A gas valve's end fitting is drawn against a metal gasket by a captive nut. Each valve has two, so 16,000 are needed a year. Distances run along the port axis from the fitting's sealing bead, with the nut drawn forward.
- Fitting: tube 8.9 across; collar 12.65 across, with its back face 4.8 behind the bead. The nut pulls on that face.
- Mating male thread: 9/16-18 UNF. The nut's mouth lies 12.7 ahead of the bead.
- Slid back, the nut has 21.8 between the valve body and the bead, and must leave the bead exposed.
- Spanner: 19.05 across flats. The panel lies 11.2 below the axis, and the nut must turn freely above it.
- A leak at the gasket must reach a helium probe from either side.
- The joint is remade many times, with stainless steel on the mating thread.

The flats suggest hexagon bar, so the nut is sawn from 316 and turned. A wall 3.1 thick, with a 9.1 bore, bears on the collar. That makes the nut 20.6 long, and slid back it leaves the bead 1.2 proud.

The core bore of 12.9 lets the 12.65 collar pass. Thread fills the front 10.5; the 7 of plain bore behind it gives the tap room to run out. Two opposite holes of 2.3 stand in the plane of the bead, where a gasket leak appears, and end 1 mm short of the thread.

A sharp hexagon would be 22 across corners and clear the panel by only 0.2. Turned to 21.5, it clears by 0.45. The inside is silvered, because stainless threads gall on each other.

The model, in FreeCAD:

```python
"""Port nut. Z runs from its back face toward its mouth; with the nut drawn forward, the bead lies at z = 7.9."""

import math

import FreeCAD as App
import Part
from FreeCAD import Vector

EDGE = 0.3  # broken edge
COLLAR_END = 4.8
PORT_THREAD = 14.29
PORT_THREAD_L = 10.5
PORT_CORE = 12.9
NUT_AF, NUT_L, NUT_BORE, NUT_REACH = 19.05, 20.6, 9.1, 12.7
NUT_CORNERS, NUT_TAIL_D, NUT_TAIL_L = 21.5, 17, 3.8
TEST_D, TEST_SINK = 2.3, 3.1  # leak-test hole, in the gasket's plane
NUT_WALL = NUT_L - NUT_REACH - COLLAR_END


def section(corners):
    """Half the section of a round piece, from corners (r, z)."""
    points = [Vector(r, 0, z) for r, z in corners]
    return Part.Face(Part.makePolygon(points + points[:1]))


NUT_FACE_R = NUT_AF / 2 - EDGE
NUT_CHAMFER = (NUT_CORNERS / 2 - NUT_FACE_R) * math.tan(math.radians(30))
NUT_OUTSIDE = [(NUT_TAIL_D / 2 - EDGE, 0), (NUT_TAIL_D / 2, EDGE), (NUT_TAIL_D / 2, NUT_TAIL_L), (NUT_FACE_R, NUT_TAIL_L),
               (NUT_CORNERS / 2, NUT_TAIL_L + NUT_CHAMFER), (NUT_CORNERS / 2, NUT_L - NUT_CHAMFER), (NUT_FACE_R, NUT_L)]
NUT_SINK = (PORT_THREAD - PORT_CORE) / 2 + EDGE
NUT_INSIDE = [(NUT_BORE / 2, 0), (NUT_BORE / 2, NUT_WALL - EDGE), (NUT_BORE / 2 + EDGE, NUT_WALL), (PORT_CORE / 2, NUT_WALL),
              (PORT_CORE / 2, NUT_L - NUT_SINK), (PORT_CORE / 2 + NUT_SINK, NUT_L)]

corner_r = NUT_AF / 2 / math.cos(math.radians(30))
hexagon = [Vector(corner_r * math.cos(math.radians(60 * i)), corner_r * math.sin(math.radians(60 * i)), 0)
           for i in range(6)]
nut = Part.Face(Part.makePolygon(hexagon + hexagon[:1])).extrude(Vector(0, 0, NUT_L))

turned = section(NUT_OUTSIDE + NUT_INSIDE[::-1]).revolve(Vector(0, 0, 0), Vector(0, 0, 1), 360)
# the seam goes to the middle of a flat, clear of the corners
turned = turned.rotated(Vector(0, 0, 0), Vector(0, 0, 1), 30)
nut = nut.common(turned)

nut = nut.cut(Part.makeCylinder(PORT_THREAD / 2, PORT_THREAD_L, Vector(0, 0, NUT_L - PORT_THREAD_L)))

for side in (-1, 1):
    mouth = Vector(0, side * NUT_AF / 2, NUT_L - NUT_REACH)
    inward = Vector(0, -side, 0)
    nut = nut.cut(Part.makeCylinder(TEST_D / 2, NUT_AF / 2, mouth, inward))
    nut = nut.cut(Part.makeCone(TEST_SINK / 2, 0, TEST_SINK / 2, mouth, inward))

result = nut.removeSplitter()
Part.show(result)
```
